Two legs support the rear of the heated chamber in a vacuum drying oven, 2,000 a year, each with up to 160 N, and should pass little heat to the cabinet. Each joins the flat rear face of an upright 304 stainless rib, 30 mm wide, whose lower end is 32 mm above a 20 mm square insulating pad; the pad lies in a channel-shaped floor rail, over a 6 mm hole centred 15 mm behind the rib's face. The rail's inside runs from 1 mm ahead of that face to 33 mm behind it, an M5 screw comes up through the hole, and one leg of each pair also carries the chamber's M6 earth stud, 64 mm above the pad.

The rib ends above the rail and the fixing lies behind it, so the leg is an L: an upright on the rib and a foot in the rail. I cut it from 3 mm 304 sheet by laser and fold it once. Stainless welds to the rib and conducts heat poorly, and the strip is only 24 mm wide.

The upright is 120 mm high. It laps the rib by 88 mm, which gives long welds and a flat place for the earth stud. The foot is 23 mm long and fits the rail's 34 mm.

The 5.5 mm hole is 15 mm from the upright's outer face. The bend takes up 6 mm of that, so a nut sits flat on the foot.

If the whole load acts at the hole, 13.5 mm from the middle of the upright, the bend sees 160 × 13.5 / (24 × 3² / 6) = 60 MPa, well under the yield of about 205 MPa.

The model, in build123d:

```python
"""Chamber leg, drawn upside down: the origin is the hole's centre on the foot's underside, the upright runs to -z,
and its outer face, which lies on the rib, is at y = 15."""

from build123d import *

T = 1.2
CLEAR_M5 = 5.5
WALL = 3
LEG_W, LEG_H, LEG_FOOT, LEG_HEEL = 24, 120, 23, 15
CUT = Mode.SUBTRACT
BELOW = (Align.CENTER, Align.CENTER, Align.MAX)


def flange(length, height, t=T, ears=0):
    """A square bend of radius t and its flange: the outside corner lies along y, the sheet runs to -x, the flange to -z."""
    with BuildPart() as p:
        with BuildSketch(Plane.XZ), Locations((-2 * t, -2 * t)):
            Circle(2 * t)
            Circle(t, mode=CUT)
            Rectangle(2 * t, 2 * t, align=Align.MIN, mode=Mode.INTERSECT)
        extrude(amount=length / 2, both=True)
        with Locations((-t / 2, 0, -2 * t)):
            Box(t, length + 2 * ears, height - 2 * t, align=BELOW)
    return p.part


with BuildPart() as p:
    add(Pos(0, LEG_HEEL) * Rot(0, 0, 90) * flange(LEG_W, LEG_H, WALL))
    with Locations((0, LEG_HEEL - LEG_FOOT / 2 - WALL)):
        Box(LEG_W, LEG_FOOT - 2 * WALL, WALL, align=BELOW)
    Hole(CLEAR_M5 / 2)

result = p.part
```
